- One of a pair that carries a robot's arm out of its closed shoulder ball.
- Datum: lift axis, horizontal along y; x outward, z up, arm hanging.
- Above: steel yoke with its underside at z = -29 mm, reaching to x = 10.2.
- Below: steel tongue, 13 mm wide and 3 thick, between the two blades from z = -52.5 to -78; its outer face is at x = 10.2.
- The ball's wall has a slot 4.6 mm wide for each blade, centred at y = ±8. It must stay too narrow for a finger and still leave running room.
- With the arm down, the inner edge meets the ball's ring about 47 mm below the axis, just inside x = 0.8, and so stops the lift.
- Load on the pair: 70 N at the hand. The elbow is 114 mm below the axis, and the hand 178 mm beyond it, anywhere from straight down to level forward.
- 20 a year.

The slot allows little thickness, so the strength has to come from depth. Each blade is a flat strip 3 mm thick, set on edge, which leaves 0.8 mm of play a side. It is 9.4 mm deep, from x = 0.8 to 10.2, and 49 mm long, from the yoke's underside to the tongue's lower end.

With the arm straight, a sideways pull bends the pair at the yoke by 70 × 263 = 18,400 N mm. Their modulus is 2 × 3 × 9.4² / 6 = 88 mm³, so they see 208 MPa. With the elbow half bent the pull also twists the pair, and I estimate 320 MPa. That calls for S355, which yields at 355 MPa and can be welded to yoke and tongue.

Laser cutting gives the finished outline, with one lower corner rounded by 2 mm. The outer edge lies flush with the tongue's face. There are no holes to weaken the strip.

The model, in FreeCAD:

```python
"""Yoke blade."""

import math

import FreeCAD as App
import Part
from FreeCAD import Vector

Z = Vector(0, 0, 1)
SHEET = 3
YOKE_R = 10.2
YOKE_DROP = 26
BLADE_X = (0.8, YOKE_R)
TONGUE_Z = (-78, -52.5)


def blade_flat():
    """About the lift axis; y is up."""
    x0, x1 = BLADE_X
    y0, y1 = TONGUE_Z[0], -YOKE_DROP - SHEET
    r = 2
    k = r * (1 - math.sqrt(0.5))
    start, end = Vector(x0, y0 + r, 0), Vector(x0 + r, y0, 0)
    corner = Part.Arc(start, Vector(x0 + k, y0 + k, 0), end).toShape()
    sides = Part.makePolygon([end, Vector(x1, y0, 0), Vector(x1, y1, 0), Vector(x0, y1, 0), start])
    return Part.Face(Part.Wire([corner] + sides.Edges))


def make_yoke_blade():
    return blade_flat().extrude(Z * SHEET)


result = make_yoke_blade()
Part.show(result)
```
